This is the body of a spring balancer that helps hold up a robot's arm. It swings about a level pivot axis; x runs from that axis toward the arm. Its arm end goes from 9° below level to 33° above.

- Three nested compression springs, 288, 228 and 175 mm outside, push on its arm end with 12.8 to 32 kN. The outer one spans x = −189 to 333 at rest. The others' fixed ends lie 10 and 20 further on.
- A 38.1 rod passes out along x in a bush of 52 outside and 40 long, with a flange 62 across and 3 thick on its outer end. The eye on its end, up to 68 across over its last 15 mm, comes back to x = 354.
- The moving spring plate's guide band needs a smooth 300 bore from x = −202 to 81.
- Two trunnions carry it, each with a 50 spigot and six M10 screws on an 84 circle. The bearing brackets are 408 apart, and each trunnion takes 24 of that.
- Springs go in from the back, which a flat lid then closes.
- Outdoor wash water; 400 a year.

The springs push the front wall away from the trunnions, so the barrel between them is in tension. With 10 mm of wall round the 300 mm bore, 32 kN gives 32,000 / 9,740 = 3.3 MPa. Casting sets the wall, not strength. Ductile iron also gives the guide band a good surface once ground.

It is sand-cast lying down round one core. The bore is finished for only 305 mm from the back, which covers the band's travel; the rest stays as cast. Three steps in the front wall centre the springs and keep them apart.

The trunnion pads are 360 mm apart: 408 less 24 at each side. Each has a 50 mm pilot and six M10 threads. A 78 mm recess, 18 deep at its rim, lets the rod's eye dip into the nose. The back flange, 364 across, takes the lid on eight M10 screws. Two 6.8 mm holes in the underside, at x = 110 and 300, let the barrel breathe and drain it. At mid-height on its sides they would let wash water in and hold it some 145 mm deep round the springs, which then rust under load. A groove 10 wide and 5 deep crosses the back face at the bottom, between two lid screws, and drains the other end. It ends 3 mm short of the guide band's travel.

With the arm end up, water ahead of the spring plate has to pass the plate to reach that groove, and the guide band all but closes the way. The plate's designer is asked for a notch in its rim, 10 wide and 4 deep, that runs under the band and is fitted at the bottom. Without it, water can stand against the plate and only seeps past.

CAD program (build123d, mm):

```python
"""Balancer housing."""

import math
from collections import namedtuple
from build123d import *

WAYS = {"+X": Vector(1, 0, 0), "-X": Vector(-1, 0, 0), "+Y": Vector(0, 1, 0), "-Y": Vector(0, -1, 0), "+Z": Vector(0, 0, 1), "-Z": Vector(0, 0, -1)}
PITCH = {3: 0.5, 4: 0.7, 5: 0.8, 6: 1, 8: 1.25, 10: 1.5, 12: 1.75, 16: 2, 17: 1, 20: 2.5, 23: 1, 24: 3, 36: 2, 40: 1.5, 130: 2}
MIDDLE = [(0, 0)]
Cut = namedtuple("Cut", "kind out level at d depth")
Spring = namedtuple("Spring", "outer wire coils free hand")


def polar(r, angle, centre=(0, 0)):
    return centre[0] + r * math.cos(math.radians(angle)), centre[1] + r * math.sin(math.radians(angle))


def ring(circle, count, first=0, centre=(0, 0)):
    return [polar(circle / 2, first + 360 * k / count, centre) for k in range(count)]


STOCK = 3
LEAD_IN = 0.8
CAN_R = 160
CAN_WALL = 11
CAN_BACK = -210
CAN_FRONT = 333
CAN_NOSE = 349
CAN_RIM = 364
CAN_PAD = 180
CAN_FACE = CAN_FRONT + 36
CAN_SECTION = [(0, CAN_BACK - STOCK), (CAN_RIM / 2, CAN_BACK - STOCK), (CAN_RIM / 2, CAN_BACK + 22, 3), (CAN_R, CAN_BACK + 25, 6), (CAN_R, CAN_FRONT + 11, 20),
               (96, CAN_FACE - 4, 20), (0, CAN_FACE)]
OUTER_SPRING, MIDDLE_SPRING, INNER_SPRING = Spring(288, 23.812, 6.25, 730, "right"), Spring(228, 20.637, 7.75, 680, "left"), Spring(175, 15.875, 10.75, 700, "right")
NEST, SPRING_STEP, SPRING_PLAY = (OUTER_SPRING, MIDDLE_SPRING, INNER_SPRING), 10, 1.5  # each has a step of its own at both ends
CAN_RECESS = Cut("spot", "+X", CAN_FACE, MIDDLE, 78, CAN_FACE - CAN_NOSE)  # the eye dips into it with the arm upright
CAN_BUSH_SEAT = Cut("seat", "+X", CAN_NOSE, MIDDLE, 52, 41)
CAN_TAPS = Cut("tap", "-X", CAN_BACK, ring(336, 8, 22.5), 10, 18)
CAN_BORE = Cut("seat", "-X", CAN_BACK, MIDDLE, 300, 305)  # the spring plate's guide band runs in it
CAN_LANDS = [Cut("land", out, level, MIDDLE, 124, 5) for out, level in (("+Y", CAN_PAD), ("-Y", -CAN_PAD))]
CAN_PILOTS = [Cut("seat", land.out, land.level, MIDDLE, 50, 7) for land in CAN_LANDS]
CAN_PAD_TAPS = [Cut("tap", land.out, land.level, ring(84, 6), 10, 19) for land in CAN_LANDS]
CAN_VENTS = Cut("drill", "-Z", -CAN_R, [(110, 0), (300, 0)], 6.8, 14)  # in the underside, so that they drain it too
CAN_DRAIN = (10, 5)  # width and depth of a groove across the back face, at the bottom, which drains that end under the lid


def level(axis, at):
    """The plane across an axis, with x and y (across Z), x and z (across Y) or y and z (across X) as its own axes."""
    return {"X": Plane.YZ.offset(at), "Y": Plane.XZ.offset(-at), "Z": Plane.XY.offset(at)}[axis[-1]]


def point(axis, at, place=(0, 0)):
    return level(axis, at).from_local_coords(place)


def facing(out, at, place=(0, 0), turn=0):
    """Where a piece stands whose own z looks out of a face."""
    return Plane(point(out, at, place), WAYS["+Y" if out[1] == "X" else "+X"], WAYS[out]).location * Rot(0, 0, turn)


def outline(corners):
    """A polygon; a corner's third number is its radius."""
    turning = sum(a[0] * b[1] - b[0] * a[1] for a, b in zip(corners, corners[1:] + corners[:1]))
    with BuildSketch() as sketch:
        Polygon(*[corner[:2] for corner in corners[::1 if turning > 0 else -1]], align=None)
        for u, v, *radius in corners:
            if radius:
                fillet(sketch.vertices().sort_by_distance((u, v, 0))[0], radius[0])
    return sketch.sketch


def spun(corners, axis="Z", place=(0, 0), mode=Mode.ADD):
    """Revolves a section (radius, level) about an axis through a place."""
    with BuildPart() as feature:
        revolve(Plane.XZ * outline(corners), Axis.Z)
    add(facing("+" + axis, 0, place) * feature.part, mode=mode)


def blend(radius):
    """Rounds the edges where the last feature met the piece."""
    fillet(edges(Select.NEW), radius)


def pilot_hole(cut):
    """Diameter and depth of the drill that makes a hole, or goes before its tap or reamer."""
    if cut.kind == "tap":
        return round(cut.d - PITCH[cut.d], 1), cut.depth + 2 * PITCH[cut.d]
    return (cut.d - (0.2 if cut.d < 13 else 0.5), cut.depth + 1) if cut.kind == "ream" else (cut.d, cut.depth)


def machined(*cuts, drill_point=140):
    """Takes lands, seats and holes out of the piece."""
    tools = []
    for cut in cuts:
        r, (core, deep) = cut.d / 2, pilot_hole(cut)
        tip = [(core / 2, -deep), (0, -deep - (core / 2 * math.tan(math.radians(90 - drill_point / 2)) if core <= 25 else 0))]
        section = {"land": [(0, cut.depth + 0.5), (r, cut.depth + 0.5), (r, 0), (0, 0)],
                   "seat": [(0, 0.1), (r + LEAD_IN + 0.1, 0.1), (r, -LEAD_IN), (r, -cut.depth), (0, -cut.depth)],
                   "spot": [(0, 1), (r, 1), (r, -cut.depth), (0, -cut.depth)],
                   "drill": [(0, 1), (r, 1), *tip]}.get(cut.kind, [(0, 1), (r, 1), (r, -cut.depth), (core / 2, -cut.depth), *tip])
        with BuildPart() as tool:
            revolve(Plane.XZ * outline(section), Axis.Z)
        tools += [facing(cut.out, cut.level, place) * tool.solid() for place in cut.at]
    add(tools, mode=Mode.SUBTRACT)


def cored(skin, *cores):
    add(skin)
    for core in cores:
        add(core, mode=Mode.SUBTRACT)


def can_skin():
    with BuildPart() as part:
        spun(CAN_SECTION, "X")
        for side in (1, -1):  # the trunnions' pads
            spun([(0, side * 120), (68, side * 120), (58, side * (CAN_PAD + STOCK)), (0, side * (CAN_PAD + STOCK))], "Y")
            blend(12)
    return part.part


def can_core():
    bore, boss, hole, mouth = CAN_R - CAN_WALL, CAN_NOSE + 1 - CAN_BUSH_SEAT.depth, CAN_BUSH_SEAT.d / 2 - 4, CAN_RECESS.d / 2 - STOCK
    seats = [corner for k, spring in enumerate(NEST) for r in [spring.outer / 2 + SPRING_PLAY]
             for corner in ((r, CAN_FRONT + (k - 1) * SPRING_STEP, 3), (r, CAN_FRONT + k * SPRING_STEP, SPRING_PLAY))]
    rough, run_out = CAN_BORE.d / 2 - STOCK, CAN_BACK + CAN_BORE.depth
    with BuildPart() as part:
        spun([(0, CAN_BACK - 70), (rough, CAN_BACK - 70), (rough, run_out - 10), (bore, run_out - 2), (bore, CAN_FRONT - 2 * SPRING_STEP), *seats, (54, seats[-1][1], 5), (36, boss, 3), (hole, boss),
              (hole, CAN_NOSE + STOCK), (mouth, CAN_NOSE + STOCK, 3), (mouth, CAN_FACE + 50), (0, CAN_FACE + 50)], "X")
    return part.part


with BuildPart() as part:
    cored(can_skin(), can_core())
    split(bisect_by=level("X", CAN_BACK))
    machined(CAN_RECESS, CAN_BUSH_SEAT, CAN_BORE, CAN_TAPS, *CAN_LANDS, *CAN_PILOTS, *CAN_PAD_TAPS, CAN_VENTS)
    with Locations((CAN_BACK, 0, -CAN_RIM / 2)):  # from the bore out through the flange's rim
        Box(2 * CAN_DRAIN[1], CAN_DRAIN[0], 80, mode=Mode.SUBTRACT)

result = part.part
```
